Design the upright side plate of a low transport cart's chassis. Datum: the floor under the cart's centre, y forward, z up.

It stands on a base pan whose top is at z 32 within y ±254 and at z 113 from there to 412 in front and 325 behind. The pan has slots for tabs, 40.3 x 8.3 mm, at y ±110. Cross plates at y ±63 bring down 3.9 kN, shared equally. It leaves at the front castor, y 335, and at the suspension pivot, a 24 mm spigot, held by a bolt in a block welded inside the plate, at y −210, z 68.

A wheel motor, 60 mm square with 10 mm plugs on top, passes through at y 0, z 100 and moves 9 mm up and down. On one side the lift motor, also 60 square, is drawn back about 30 mm to come off, and its end enters the plate at y 166, z 86; its plugs stay inside. Behind y −330 a castor mount rises to z 124. Deck brackets join outside at y ±345, z 170 to 180. Cables run along the plate. Stay below z 270. We need 600 a year.

Depth gives this plate its stiffness, so I cut it from 8 mm S235 and let it rise to z 205, sloping down past the deck brackets. It is laser-cut, so the openings cost little: 84 x 110 mm for the moving wheel motor, 68 square for the lift motor, and a notch up to z 133 for the castor mount. Both sides use the same plate, so the lift motor's window is in both.

Slots 44 mm high serve as hand holes, and four 10 mm holes take cable ties. A weak place is at y 166, where three webs about 20 mm high remain. The top one spans the whole 130 mm hand hole and gives more, so I leave the front reaction of 1.5 kN to the other two: 750 N x 34 mm bends each, about 48 MPa, and the beam's own moment adds some 12. The slot at y 264 is weaker still, with only two such webs: 750 N x 42 mm makes about 59 MPa, and the beam's moment adds some 10. That is 69 MPa, under a third of the steel's yield of 235.

Two 40 mm tabs set the plate on the pan for welding. The laser cuts the pivot hole to 20 mm, not to the 24 drawn. It is bored to 24 mm after welding, in line with the opposite one, because welding would draw it out of place and a reamer would only follow it.

The model, in FreeCAD:

```python
"""Side rib. Deep beam from deck to deck; it carries the swing arm and two outriggers.

The plate is drawn with its mid-plane on x = 0; in the cart one stands at x = 226 and one at x = -226. y and z are the cart's."""

import FreeCAD as App
import Part
from FreeCAD import Vector

PAN_R = 10
FLOOR_Z = 32
STEP_Y = 254
BAY_Z = 113
BAY_Y = 412
RIB_T = 8
RIB_TOP = 205
RIB_TAB_Y = 110
TAB_W = 40
TAB_H = 6
HAND_Y = 135
TIE_Y = (-210, -60, 60, 210)
PILLAR_Y = 345
OUTRIGGER_Z, OUTRIGGER_T, OUTRIGGER_W = 170, 10, 44
WHEEL_D = 200
PIVOT_Y = -210
PIVOT_Z = 68
STOP_Y = -325
PIVOT_SPIGOT = 24
SERVO_W = 60
GEARBOX_DROP = 67
MODULE = 2
PINION_TEETH = 38
GEAR_TEETH = 128
PLATE_Z = 124
LIFT_PLATE_T = 15
SPACER_H = 14
AXLE_Z = WHEEL_D / 2
OUTRIGGER_TOP = OUTRIGGER_Z + OUTRIGGER_T
PLATE_TOP = PLATE_Z + LIFT_PLATE_T
MOTOR_PLATE_Z = PLATE_TOP + SPACER_H
LIFT_Y = MODULE * (GEAR_TEETH + PINION_TEETH) / 2
SIDES = (1, -1)


def pair(pitch, at=(0, 0)):
    return [(at[0] + i * pitch / 2, at[1]) for i in SIDES]


def window(y, z, width, height, radius):
    """Cutter for a window with rounded corners, centred on y, z."""
    box = Part.makeBox(2 * RIB_T, width, height, Vector(-RIB_T, y - width / 2, z - height / 2))
    return box.makeFillet(radius, [e for e in box.Edges if e.BoundBox.XLength > RIB_T])


def slot(y, z, length, height):
    """Cutter for a slot along y, centred on y, z."""
    x, r = -RIB_T, height / 2
    c = length / 2 - r
    a, b = Vector(x, y - c, z - r), Vector(x, y + c, z - r)
    d, e = Vector(x, y + c, z + r), Vector(x, y - c, z + r)
    outline = Part.Wire([
        Part.LineSegment(a, b).toShape(),
        Part.Arc(b, Vector(x, y + c + r, z), d).toShape(),
        Part.LineSegment(d, e).toShape(),
        Part.Arc(e, Vector(x, y - c - r, z), a).toShape(),
    ])
    return Part.Face(outline).extrude(Vector(2 * RIB_T, 0, 0))


def hole(y, z, radius):
    """Cutter for a round hole through the plate."""
    return Part.makeCylinder(radius, 2 * RIB_T, Vector(-RIB_T, y, z), Vector(1, 0, 0))


step, end = STEP_Y - 0.5, BAY_Y - 12
half = [(step - PAN_R - 2, FLOOR_Z), (step, FLOOR_Z + PAN_R + 2), (step, BAY_Z), (end, BAY_Z), (end, BAY_Z + 22),
        (PILLAR_Y + OUTRIGGER_W / 2 + 6, OUTRIGGER_TOP + 6), (STEP_Y - 30, RIB_TOP)]
outline = half + [(-y, z) for y, z in half[::-1]]
points = [Vector(-RIB_T / 2, y, z) for y, z in outline]
rib = Part.Face(Part.makePolygon(points + points[:1])).extrude(Vector(RIB_T, 0, 0))

tabs = [Part.makeBox(RIB_T, TAB_W, 2 * TAB_H, Vector(-RIB_T / 2, y - TAB_W / 2, z - TAB_H))
        for y, z in pair(2 * RIB_TAB_Y, (0, FLOOR_Z))]
rib = rib.multiFuse(tabs).removeSplitter()

cutters = [window(0, AXLE_Z + 10, 84, 110, 14)]  # the servo passes and swings here
cutters.append(hole(PIVOT_Y, PIVOT_Z, PIVOT_SPIGOT / 2))
cutters += [slot(y, z, 130, 44) for y, z in pair(2 * HAND_Y, (0, 162))]  # hand holes
cutters.append(slot(STEP_Y + 10, 156, 84, 44))
cutters.append(window(-end, BAY_Z, 2 * (end + STOP_Y), 40, 10))  # the rear caster's foot rises here
# the lift's servo is drawn back into this window to come off
cutters.append(window(LIFT_Y, MOTOR_PLATE_Z - GEARBOX_DROP, SERVO_W + 8, SERVO_W + 8, 8))
cutters += [hole(y, RIB_TOP - 15, 10 / 2) for y in TIE_Y]  # for cable ties

result = rib.cut(cutters)
Part.show(result)
```
